Inside a motor's rear cover, this part holds a light source in front of a turning glass disc, carries the sensor board and keeps dust out. Datum: the housing wall it stands on; heights rise from there. Angles run clockwise as seen from the board.

- Housing recess: 44 mm across, 3 deep.
- Board: 44 across, its face at 9.1, with a 7.5 mm hole at the centre for the head of the hub's screw.
- Disc: 26 across, from 6.6 to 7.6, on a 12 mm hub that reaches down to 1 at the centre.
- Light source: 4 mm across, 3 high, at radius 10.9 and 255°. Its two legs, 0.45 square and 2.54 apart, rise at radius 15.5 to the board.
- On a 38 mm circle: M2.5 screws at 75°, 195° and 315°, and 2.5 mm dowels at 45° and 225°, all passing on into the housing.
- Estimated temperature: 105 °C.
- 50,000 a year.

Board height and dust protection can come from one moulded cup. Glass-filled PBT stays stiff at the expected 105 °C. The floor is 1.5 mm thick with a 14 mm hole, 1 mm clear of the hub. The wall round it rises to the board and closes the disc's room at the side. The gap round the hub and the board's 7.5 mm hole stay open, so fine dust can still reach the disc. To keep it out, the board's hole must be covered with polyimide film on the far side, at 10.7, where it clears the screw's head, which ends at 10.4, by 0.3 mm; and the shaft's bearing in the housing, below the floor, must have rubber seals.

Five posts, 5.4 mm across, rise to the same 9.1 mm and take the screws' clamping force. Their holes narrow toward the board. At the dowels they end at about 2.6 mm, so the part is located best near the sensor.

A small cup centres the light source, with one side open for its legs. A post 5 mm high keeps the legs apart and upright, so the board drops over them. The post stands almost 2 mm outside the disc.

The outer wall is widest, 43.8 mm, at a height of 4 mm. The mould parts and is gated there, so flash and gate lie above the 3 mm recess.

The model, in CadQuery:

```python
"""Encoder holder. Dust ring, emitter cup, and posts for the screws and dowels of the board; z = 0 lies on the housing, and the part rises from it toward -Z."""

from math import cos, radians, sin, tan
import cadquery as cq

DRAFT = 0.8  # outside of the ring's foot, the legs' post and the holes
ROOT_R = 0.4  # inside corners of the mouldings
BRACKET_L = 18
FRAME_L = 59
HOUSING_L = 44
FRAME_Z = -BRACKET_L
HOUSING_Z = FRAME_Z - FRAME_L
COVER_Z = HOUSING_Z - HOUSING_L
SPIGOT_L = 3
TAIL_Z = COVER_Z - 5.5
COVER_DRAFT = 1
ENCODER_CIRCLE, ENCODER_SCREW_ANGLE, ENCODER_BOSS_D, ENCODER_HOLE = 38, 75, 5.4, 2.7
ENCODER_DOWEL_ANGLE = 45
ENCODER_DOWEL_HOLE = 2.55
TRACK_R, EMITTER_ANGLE, EMITTER_D, EMITTER_H = 10.9, 255, 4, 3
EMITTER_PAD_R = 15.5
EMITTER_PITCH = 2.54
EMITTER_LEG = 0.45
LEG_POST_H = 5
COUNTER_T = 1
DETECTOR_H = 0.9
OPTICAL_GAP = 0.6
SHIM_T = 0.3
DISC_HUB_CAP = 2.8
DISC_HUB_Z = TAIL_Z - SHIM_T - DISC_HUB_CAP
CODE_Z = DISC_HUB_Z + COUNTER_T
ENCODER_BOARD_Z = CODE_Z - OPTICAL_GAP - DETECTOR_H
HOLDER_D, HOLDER_H, HOLDER_WALL, HOLDER_BORE = 44, COVER_Z - ENCODER_BOARD_Z, 1.5, 14
HOLDER_CREST = SPIGOT_L + 1  # the ring is widest, and is gated, 1 mm above the housing's recess


def polar(r, angle):
    return r * cos(radians(angle)), r * sin(radians(angle))


def circle_of(d, count, start):
    return [polar(d / 2, start + k * 360 / count) for k in range(count)]


def lean(depth, angle):
    return depth * tan(radians(angle))


def half_section(*points):
    """A section to revolve about Z, from (diameter, z) points."""
    return cq.Workplane("XZ").polyline([(d / 2, z) for d, z in points]).close()


ENCODER_SCREW_POINTS = circle_of(ENCODER_CIRCLE, 3, ENCODER_SCREW_ANGLE)
ENCODER_DOWELS = circle_of(ENCODER_CIRCLE, 2, ENCODER_DOWEL_ANGLE)

outside, slope = HOLDER_D - 0.2, 2 * lean(HOLDER_H, COVER_DRAFT)
inside = outside - 2 * HOLDER_WALL
ring = (
    half_section((HOLDER_BORE, 0), (outside - 2 * lean(HOLDER_CREST, DRAFT), 0), (outside, -HOLDER_CREST), (outside - slope, -HOLDER_H), (inside, -HOLDER_H),
                 (inside - slope, -HOLDER_WALL), (HOLDER_BORE, -HOLDER_WALL))
    .revolve(360, (0, 0), (0, 1))
    .edges("%CIRCLE")
    .filter(lambda e: abs(e.radius() - (inside - slope) / 2) < 0.01)
    .fillet(ROOT_R)
)

bosses = (
    cq.Workplane("XY")
    .pushPoints(ENCODER_SCREW_POINTS + ENCODER_DOWELS)
    .circle(ENCODER_BOSS_D / 2)
    .extrude(-HOLDER_H, taper=COVER_DRAFT)
)

emitter_cup = (
    cq.Workplane("XY", origin=(TRACK_R, 0, -HOLDER_WALL))
    .circle(EMITTER_D / 2 + 1.1)
    .circle(EMITTER_D / 2 + 0.05)
    .extrude(-EMITTER_H + 0.5)
    .moveTo(EMITTER_D / 2, 0)
    .rect(EMITTER_D, EMITTER_PITCH + EMITTER_LEG + 0.2)
    .cutBlind(-EMITTER_H + 0.5)
    .rotate((0, 0, 0), (0, 0, 1), EMITTER_ANGLE)
)

# a post holds the emitter's legs upright for the board
leg_post = (
    cq.Workplane("XY", origin=(EMITTER_PAD_R + EMITTER_LEG / 2, 0, -HOLDER_WALL))
    .rect(1.6, EMITTER_PITCH - EMITTER_LEG)
    .extrude(-LEG_POST_H, taper=DRAFT)
    .moveTo(1.2 / 2, 0)
    .rect(1.2, EMITTER_PITCH + 2)
    .extrude(-LEG_POST_H, taper=DRAFT)
    .rotate((0, 0, 0), (0, 0, 1), EMITTER_ANGLE)
)

holes = (
    cq.Workplane("XY")
    .pushPoints(ENCODER_SCREW_POINTS)
    .circle(ENCODER_HOLE / 2 + 0.15)
    .pushPoints(ENCODER_DOWELS)
    .circle(ENCODER_DOWEL_HOLE / 2 + 0.15)
    .extrude(-HOLDER_H, taper=DRAFT)
)

result = ring.union(bosses).union(emitter_cup).union(leg_post).cut(holes)
```
